- Joins a gripper jaw to the two parallel links that move it.
- Datum: the inner link's pin, x away from the workpiece, y toward the fingertip, z along the pins.
- The second pin is at x = 22, y = 0. Both are 4 mm and turn through 44°.
- The links are 23 mm wide over z. Each pin runs in flanged plastic bushes, 7 mm outside, one at each side of the link. Their flanges are 1.2 mm thick, and 0.3 mm of play is wanted on each side.
- The jaw's flat back lies at x = -8.0. It has M3 threads at y = 14.75, z = ±6.
- Peak grip: 120 N along x, at y = 38, with the links leaning 25° away from the workpiece.
- Bare metal is acceptable; classroom use.
- 200 a year.

The links need support on both sides and the jaw needs a flat seat between. A U folded from one 3 mm sheet gives both, without joints. Laser and brake need no tooling for 200 a year, and 5052 bends without cracking at an inside radius of one thickness.

The legs stand 26 mm apart inside: 23 for the link, two 1.2 mm flanges and 0.3 mm of play on each side. Folding can't place two holes in line closely enough for a pin, so the 7 mm seats are reamed through both legs after bending.

The grip tries to tilt the jaw: 120 N × 38 mm = 4.6 N m. The outer pin answers with about 230 N and the inner one with 300, each shared by two legs. On a 3 mm leg and a 7 mm bush that is about 7 MPa.

The web is 14.5 mm wide and starts 7.5 mm beyond the pins. Two 3.4 mm holes in it take the jaw's screws.

The model, in CadQuery:

```python
"""Finger carrier. About its inner pin, with the web at -x."""

import math
import cadquery as cq

CLEAR = {2: 2.4, 2.5: 2.9, 3: 3.4, 4: 4.5, 5: 5.5, 6: 6.6}
BODY_Z = 16
BODY_WALL = 3
PIVOT_Y = 60
PIVOT_X = 22
PIVOT_GAP = 22
LINK_L = 55
PIN_BUSH = 7
LINK_SHUT = 2
CARRIER_T, CARRIER_WEB, CARRIER_EAR = 3, (7.5, 22), 6.5
JAW_T = 12
JAW_SCREW_Z = 6
JAW_GAP = 0.05


def polar(radius, angle, centre=(0, 0)):
    return (centre[0] + radius * math.cos(math.radians(angle)), centre[1] + radius * math.sin(math.radians(angle)))


def slab(corners, z, height):
    """A plate through corners (x, y) or (x, y, radius)."""
    plate = cq.Workplane("XY", origin=(0, 0, z)).polyline([c[:2] for c in corners]).close().extrude(height)
    for x, y, radius in (c for c in corners if len(c) > 2):
        plate = plate.edges(cq.selectors.NearestToPointSelector((x, y, z + height / 2))).fillet(radius)
    return plate


BODY_IN = BODY_Z - BODY_WALL
KNUCKLE = polar(LINK_L, 90 + LINK_SHUT, (PIVOT_X, PIVOT_Y))
WEB_X = JAW_T + JAW_GAP - KNUCKLE[0]
JAW_SCREW_Y = sum(CARRIER_WEB) / 2

t, (y0, y1), ear = CARRIER_T, CARRIER_WEB, CARRIER_EAR
root = WEB_X + 2 * t

# Web, bent at one thickness' radius
inside = (
    cq.Workplane("XY")
    .box(root + 1 - WEB_X - t, y1 - y0, 2 * (BODY_Z - t), centered=(False, False, True))
    .faces("<X").edges("|Y").fillet(t)
    .translate((WEB_X + t, y0, 0))
)
web = (
    cq.Workplane("XY")
    .box(root + 1 - WEB_X, y1 - y0, 2 * BODY_Z, centered=(False, False, True))
    .faces("<X").edges("|Y").fillet(2 * t)
    .translate((WEB_X, y0, 0))
    .cut(inside)
)

# Ears
side = slab(
    [
        (root, y1),
        (root, y0),
        (root + 1, y0),
        (root + 1, y0 - 2),
        (-ear, y0 - 2, 4),
        (-ear, -ear, 6),
        (PIVOT_GAP + ear, -ear, 6),
        (PIVOT_GAP + ear, ear, 5),
        (root + 1, y1),
    ],
    BODY_IN,
    t,
)
carrier = web.union(side).union(side.mirror("XY"))

# Pin bushes and jaw screws
carrier = (
    carrier.copyWorkplane(cq.Workplane("XY", origin=(0, 0, -BODY_Z)))
    .pushPoints([(0, 0), (PIVOT_GAP, 0)])
    .circle(PIN_BUSH / 2)
    .cutBlind(2 * BODY_Z)
    .copyWorkplane(cq.Workplane("YZ", origin=(WEB_X, 0, 0)))
    .pushPoints([(JAW_SCREW_Y, s * JAW_SCREW_Z) for s in (-1, 1)])
    .circle(CLEAR[3] / 2)
    .cutBlind(t)
)

result = carrier
```
